A fire nozzle changes from jet to fog when a tube slides back 25 mm over its barrel. Datum: the tube's rear end in the forward position.

- The barrel is of bare 6061-T6, 61.9 mm across, and ends at 75 mm. Its O-ring sits at 49 mm. A collar stands 27 mm behind the datum.
- A 47 mm baffle stands in the mouth from 81 to 87 mm. Its gap passes 1,314 mm2; the passage round its rim must be larger.
- A 5 mm fork, 68.4 mm wide inside, drives the tube between 4 and 9 mm. Its rod pulls 70 mm below the axis with up to 600 N.
- An M70 x 1.5 ring, 10 mm thick, sits on the outside from 68 mm.
- The tube slides through a 75 mm hole in a cover.

In fog nothing may stand ahead of the barrel. Up to 8 bar inside, with grit. 60 a year.

To end flush with the barrel after 25 mm of travel, the tube must be 100 mm long. I turn it from 6061-T6.

The bore is 62 mm, a close slide on the barrel, and stays smooth to 77 mm. The O-ring reaches 74 mm when the tube is back, so it never leaves the smooth part. Beyond that the muzzle opens to 64 mm, which leaves 1,482 mm2 round the baffle, more than its gap.

The rod pulls off-centre, so the tube could jam. It rides on 72 mm of barrel even when forward, and slides as long as friction stays below 72 / (2 x 70) = 0.51. Bare aluminium on bare aluminium doesn't: dry, its friction is 1 or more, and grit makes it gall, so a bare tube could jam. I therefore have the tube hard-anodised, 0.04 mm thick. Half of that grows out of the surface, so the bore is turned to 62.04 mm and ends at 62. The thread for the ring is masked, as the coating would add 0.08 mm to its pitch diameter and could make it bind. Grit would still score a bare barrel, so I ask the barrel's designer for the same coating, with 61.9 mm holding after it. Fitted with silicone grease, which is renewed at each service, the two rub at about 0.2.

Outside it is 74 mm, just under the cover's hole. A groove 5.2 mm wide takes the fork, and a shoulder at 68 mm seats the ring. Ahead of the thread the wall is only 1.8 mm. At 8 bar that gives 14 MPa, but it is the spot that a knock would dent.

The model, in CadQuery:

```python
"""Sleeve. z runs forward along the jet; the brief's datum, the tube's rear end, lies at z = 165."""

import cadquery as cq

SLEEVE_Z = 165
FORK_Z = 169
FORK_T = 5
RING_Z = 233
TIP_Z = 265
BAFFLE_Z = 235
MUZZLE_R = 32


def half_section(points):
    """The (radius, z) section of a turned piece."""
    return cq.Workplane("XZ").polyline(points).close()


# 6061-T6, hard-anodised 0.04 mm thick; sizes hold after the coating, the thread is masked
sleeve = half_section([
    (32, SLEEVE_Z),
    (36.5, SLEEVE_Z),
    (37, SLEEVE_Z + 0.5),
    (37, FORK_Z),
    (34, FORK_Z),
    (34, FORK_Z + FORK_T + 0.2),
    (37, FORK_Z + FORK_T + 0.2),
    (37, RING_Z),
    (33.8, RING_Z),
    (33.8, RING_Z + 3),
    (35, RING_Z + 3),
    (35, RING_Z + 10),
    (33.8, RING_Z + 11.2),
    (33.8, TIP_Z - 0.4),
    (33.4, TIP_Z),
    (MUZZLE_R + 0.3, TIP_Z),
    (MUZZLE_R, TIP_Z - 0.3),
    (MUZZLE_R, BAFFLE_Z + 9),
    (31, BAFFLE_Z + 7),
    (31, SLEEVE_Z + 2),
]).revolve(360, (0, 0, 0), (0, 1, 0))

result = sleeve
```
